- Seals a cast cover on the housing of a robot's elbow, where a belt drive and plugs must stay dry (IP65).
- Datum: the housing's middle plane (u) and the height of the elbow axis (v), in mm.
- Both rims share this outline, as u/v/corner radius: 36/299/14, 79/256/14, 79/184/14, 62/140/30, 62/60/32, −44/60/14, −62/140/30, −79/184/14, −79/256/14, −36/299/14.
- The housing's rim is 10.5 mm wide, the cover's about 5 mm; both are milled flat.
- Ten M4 screws pass through at ±33/293, ±73/252, ±73/186, 56/130, −56/140 and ±30/66, each between bosses at least 11 mm across.
- The cover comes off for belt changes.
- Dust, hose water, traces of oil and grease.
- Needed: 300 a year.

Two milled rims need only a thin, soft layer between them: 1 mm NBR sheet, which stands oil and grease. Laser cutting follows the ten-cornered outline without a punch.

The frame is 8 mm wide. That covers the cover's 5 mm rim with 3 mm to spare inside, and ends 2.5 mm short of the housing's inner edge, so no rubber hangs into the belt room.

The screws sit about 6 mm in from the edge. A 5 mm hole there would reach 8.5 mm in and break through the frame, so each screw gets a round eye 11 mm across, which keeps 3 mm of rubber all round it. The bosses back the eyes fully.

The holes are 1 mm larger than the screws, so the gasket drops over them easily when the cover is refitted. The widest gap between neighbouring screws is 78 mm.

The part in build123d (millimetres):

```python
"""Elbow gasket."""

import math
from build123d import *

ELBOW_OFFSET = 220  # from the elbow axis up to the forearm's own axis
GROUND = Location()
Z = Vector(0, 0, 1)
GASKET = 1
HEAD_FLAT = 36
ELBOW_COVER = [(-HEAD_FLAT, 299, 14), (-79, 256, 14), (-79, 184, 14), (-62, 140, 30), (-62, 60, 32), (44, 60, 14), (62, 140, 30), (79, 184, 14), (79, 256, 14), (HEAD_FLAT, 299, 14)]
ELBOW_COVER_H = 32
ELBOW_COVER_SCREWS = [(-33, 293), (33, 293), (-73, 252), (73, 252), (-73, 186), (73, 186), (-56, 130), (56, 140), (-30, 66), (30, 66)]
TUBE_SEAL_BOSS = (0, ELBOW_OFFSET, 50, 7)


def bends(corners):
    """For each corner (u, v, radius): its point, the ways in and out, and the angle that the outline turns there."""
    points = [Vector(c[0], c[1]) for c in corners]
    for before, here, after in zip(points[-1:] + points, points, points[1:] + points[:1]):
        a, b = (here - before).normalized(), (after - here).normalized()
        yield here, a, b, math.atan2(a.cross(b).Z, a.dot(b))


def outline(corners, place=GROUND):
    """A flat face through corners (u, v, radius), rounded."""
    spans = []
    for (here, a, b, turn), (_, _, r) in zip(bends(corners), corners):
        reach = r * math.tan(abs(turn) / 2)
        spans.append((here - a * reach, here + (b - a).normalized() * (r / math.cos(turn / 2) - r) if r else None, here + b * reach))
    edges = []
    for (start, middle, end), following in zip(spans, spans[1:] + spans[:1]):
        edges += [Edge.make_three_point_arc(start, middle, end)] if middle is not None else []
        edges.append(Edge.make_line(end, following[0]))
    return place * Face(Wire(edges))


def inset(corners, by):
    """The corners of the outline that runs parallel inside."""
    sense = math.copysign(1, sum(turn for *_, turn in bends(corners)))
    moved = []
    for (here, a, b, turn), (_, _, r) in zip(bends(corners), corners):
        p = here + Z.cross(a + b).normalized() * (sense * by / math.cos(turn / 2))
        moved.append((p.X, p.Y, r and max(r - by * sense * math.copysign(1, turn), 2)))
    return moved


def flipped(points, u=1, v=1):
    return [(u * p[0], v * p[1], *p[2:]) for p in points]


ELBOW_SHELL = (flipped(ELBOW_COVER, u=-1), ELBOW_COVER_H, 11, flipped(ELBOW_COVER_SCREWS, u=-1), [TUBE_SEAL_BOSS], None)
corners = ELBOW_SHELL[0]
width = 8
screws = ELBOW_SHELL[3]

with BuildPart() as gasket:
    with BuildSketch():
        add(outline(corners))
        add(outline(inset(corners, width)), mode=Mode.SUBTRACT)
        with Locations(screws):
            Circle(5.5)
            Circle(2.5, mode=Mode.SUBTRACT)
    extrude(amount=GASKET, dir=Z)

result = gasket.part
```
